At both ends of each tail control surface on a drone a rib gives the panel its shape and carries the hinge, four per aircraft and 240 a year. On the chord line, measured from the leading edge, tubular spars of 20 and 12 mm pass at 95 and 245 mm, a servo lead passes near 172, and the hinge axis lies at 278, where a bronze bush 7 mm across and 5 long must be pressed in. The panel is 360 mm long in chord and 36 deep at most, with 1 mm skins that end 8 mm ahead of the axis; behind them the rib stands in the open beside the moving surface, and the hinge brings up to 100 N across its axis. Inside the leading edge a strip 0.4 mm thick is bonded on the rib's nose, and laps each skin by 12 mm.

One flat plate can be both rib and hinge bracket, which keeps the hinge true to the spars. I laser-cut it from 3 mm 6061: thick enough to grip the bush, whose seat is reamed to 7 mm after cutting, and light at this size.

Under the skins the outline lies 1.08 mm inside the surface, for skin and glue. Round the nose, for 12.5 mm on each side, it lies 1.56 mm inside, which makes room for the strip and its second glue line. Past the skins' end it steps out flush and runs on to the trailing edge, so that it fills the gap beside the moving surface. Some 8 mm of metal stand above and below the bush, ample for 100 N.

The spar holes are 0.2 mm over size for bonding. A slot 100 x 16 mm between them passes the lead and takes out metal near the neutral line. The plate is the same from both sides, so one part serves left and right, inner and outer ends. It is painted, as its tail stands in the weather.

The model, in CadQuery:

```python
"""Tail hinge rib."""

import cadquery as cq

BOND = 0.08
FOIL_WALL = 1
RIB_T = 3.04
FLAP_CHORD = 82
FLAP_NOSE = 12
FLAP_EDGE = FOIL_WALL
COVE = 8
RIB_PLAY = 0.2
HINGE_BUSH = (5, 7, 5)
NOSE_LAP, NOSE_STRIP_T = 12, 0.4  # a strip inside each leading edge laps both skins
TAIL_CHORD = 360
TAIL_NOSE, TAIL_CREST = 15, 17
TAIL_HINGE_C = TAIL_CHORD - FLAP_CHORD
TAIL_LEAD_C = 172
TAIL_SPARS = ((95, 20), (245, 12))  # c, diameter


def bezier(points, t):
    while len(points) > 1:
        points = [a + (b - a) * t for a, b in zip(points, points[1:])]
    return points[0]


def evenly(first, last, count):
    return tuple(first + (last - first) * k / count for k in range(count + 1))


def foil_point(up, t, depth=0.0):
    """c + h j on the upper (1) or lower (-1) surface, at depth under it; t is 0 at the nose and 1 at the hinge, past which the surface runs straight."""
    run, end = TAIL_HINGE_C, FLAP_NOSE
    slope = (end - FLAP_EDGE) / FLAP_CHORD
    frame = [0j, TAIL_NOSE * 1j, complex(0.3 * run, TAIL_CREST), complex(0.7 * run, end + 0.3 * run * slope), complex(run, end)]
    way = 4 * bezier([b - a for a, b in zip(frame, frame[1:])], min(t, 1))
    p = bezier(frame, min(t, 1)) + way * max(t - 1, 0) - 1j * depth * way / abs(way)
    return complex(p.real, up * p.imag)


def foil_reach(up, c, depth=0.0):
    """The t at which the surface reaches c."""
    low, high = 0, 1.6
    for _ in range(40):
        t = (low + high) / 2
        low, high = (t, high) if foil_point(up, t, depth).real < c else (low, t)
    return t


def foil_height(up, c, depth=0.0):
    return foil_point(up, foil_reach(up, c, depth), depth).imag


def foil_curve(up, ts, depth):
    """Points (c, h) of the surface at depth."""
    points = [foil_point(up, t, depth) for t in ts]
    return [(p.real, p.imag) for p in points]


def foil_section(last_c, depth=FOIL_WALL + BOND):
    """The section at depth under both surfaces, from the nose to last_c."""
    lower, upper = (foil_curve(up, evenly(0, foil_reach(up, last_c, depth), 24), depth) for up in (-1, 1))
    return (
        cq.Workplane("XY")
        .spline(upper[::-1], parameters=range(len(upper)))
        .spline(lower, parameters=range(len(lower)))
        .close()
    )


def nose_curve(depth, lap=NOSE_LAP):
    """Round the nose at depth, from lap behind it on the upper surface to lap behind it on the lower."""
    curves = []
    for up in (-1, 1):
        low, high = 0, 0.5
        for _ in range(30):
            t = (low + high) / 2
            low, high = (t, high) if abs(foil_point(up, t, FOIL_WALL) - foil_point(up, 0, FOIL_WALL)) < lap else (low, t)
        curves.append(foil_curve(up, evenly(0, t, 6), depth))
    lower, upper = curves
    return upper[::-1] + lower[1:]


def nose_section(depths, lap=NOSE_LAP):
    """The band between two depths round the nose."""
    outer, inner = (nose_curve(depth, lap) for depth in depths)
    return (
        cq.Workplane("XY")
        .spline(outer, parameters=range(len(outer)))
        .lineTo(*inner[-1])
        .spline(inner[::-1], parameters=range(len(inner)))
        .close()
    )


NOSE_DEPTHS = (FOIL_WALL + BOND, FOIL_WALL + BOND + NOSE_STRIP_T)
NOSE_ROOM = ((-1, NOSE_DEPTHS[1] + BOND), NOSE_LAP + 0.5)  # what ribs and cores leave for the strip


def hinge_lug():
    """The end of a hinge rib, which stands beside the control surface and is flush with it."""
    start = TAIL_HINGE_C - COVE + 2.3
    return (
        cq.Workplane("XY")
        .polyline([
            (start, foil_height(-1, start)),
            (TAIL_CHORD, -FLAP_EDGE),
            (TAIL_CHORD, FLAP_EDGE),
            (start, foil_height(1, start)),
        ])
        .close()
        .extrude(RIB_T)
    )


section = foil_section(TAIL_HINGE_C)
for c, d in TAIL_SPARS:
    section = section.moveTo(c, 0).circle((d + RIB_PLAY) / 2)

result = (
    section.moveTo(TAIL_LEAD_C, 0)
    .slot2D(100, 16)
    .extrude(RIB_T)
    .cut(nose_section(*NOSE_ROOM).extrude(RIB_T))
    .union(hinge_lug())
    .faces(">Z")
    .workplane(origin=(TAIL_HINGE_C, 0, 0))
    .hole(HINGE_BUSH[1])
)
```
